- Holds a stop washer on the lower end of a hollow titanium shaft, in the shock absorber of a prosthetic foot.
- Datum: the face in the washer on which the screw's head bears.
- Washer: hole 14.5 mm, web 1.3 mm thick; the recess round the head is 18 mm across and 1.5 mm deep. The head may not stand out of it.
- Shaft: M14 × 1.5 thread, starting behind the web and 17 mm deep.
- As it is tightened it draws a spring down against 600 N. Final torque is 10 N m.
- The washer's twist does not reach it.
- It is reached only from below, and must come out again for service.
- Every gram on the foot counts.
- 2,000 a year.

At 10 N m the screw pulls about 10 / (0.2 × 0.014) = 3.6 kN. That is little for an M14, so it can be aluminium and hollow.

An 8 mm hexagon is broached right through. The key gets a full grip although the head is only 1.5 mm high, and the middle of the screw is gone. In plain tension the weakest section is the relief under the head, 11.8 mm across. With the hexagon out it has 54 mm² left: 3,600 / 54 = 67 MPa, far below what 7075-T6 yields at.

The relief is 2 mm long, ends 3 mm under the head and carries the thread's run-out past the 1.3 mm web. From there to the tip's 1 mm chamfer, 10 mm of thread engage. The head is 17.5 mm across, so it bears on a ring 1.5 mm wide round the washer's hole.

With the relief right under it, the head would be too thin. The middle of that ring lies 2.1 mm outside the relief, so the pull would bend the head's root at 6 × 3,600 × 2.1 / (π × 11.8 × 1.5²) = 540 MPa, and 7075-T6 yields at about 500. So the first 1 mm under the head stays 14 mm across, as a shoulder inside the washer's hole, with the relief only behind it. The root is then 2.5 mm thick and bends at 200 MPa, and the rim outside the shoulder at 6 × 3,600 × 1 / (π × 14 × 1.5²) = 220 MPa. The shoulder adds 0.1 g, and ends 0.3 mm short of the shaft.

It is turned, threaded and drilled on the bar, parted off, then broached.

The model, in OpenSCAD:

```openscad
// Stop screw, drawn head up; in the foot it sits head down.

$fn = 96;

STOP_SCREW_D = 14;
STOP_SCREW_L = 14;
STOP_HEAD_D = 17.5;
STOP_HEAD_H = 1.5;
STOP_KEY = 8;  // across the flats
STOP_SHOULDER_L = 1;  // as wide as the thread, inside the washer's hole; it thickens the head's root
STOP_RELIEF_D = 11.8;
STOP_RELIEF_L = 2;
STOP_TIP = 1;

eps = 0.01;

// Radius and height of the screw's outside, from its tip up; the head bears at 0.
function stop_screw_section() =
    let (
        r = STOP_SCREW_D / 2,
        relief_r = STOP_RELIEF_D / 2,
        head_r = STOP_HEAD_D / 2,
        thread_top = -STOP_SHOULDER_L - STOP_RELIEF_L
    )
    [
        [r - STOP_TIP, -STOP_SCREW_L],
        [r, STOP_TIP - STOP_SCREW_L],
        [r, thread_top],
        [relief_r, thread_top],
        [relief_r, -STOP_SHOULDER_L],
        [r, -STOP_SHOULDER_L],
        [r, 0],
        [head_r, 0],
        [head_r, STOP_HEAD_H]
    ];

module screw() {
    difference() {
        rotate_extrude()
            polygon(concat([[0, -STOP_SCREW_L]], stop_screw_section(), [[0, STOP_HEAD_H]]));
        translate([0, 0, -STOP_SCREW_L - eps])
            cylinder(r = STOP_KEY / 2 / cos(30), h = STOP_SCREW_L + STOP_HEAD_H + 2 * eps, $fn = 6);
    }
}

screw();
```
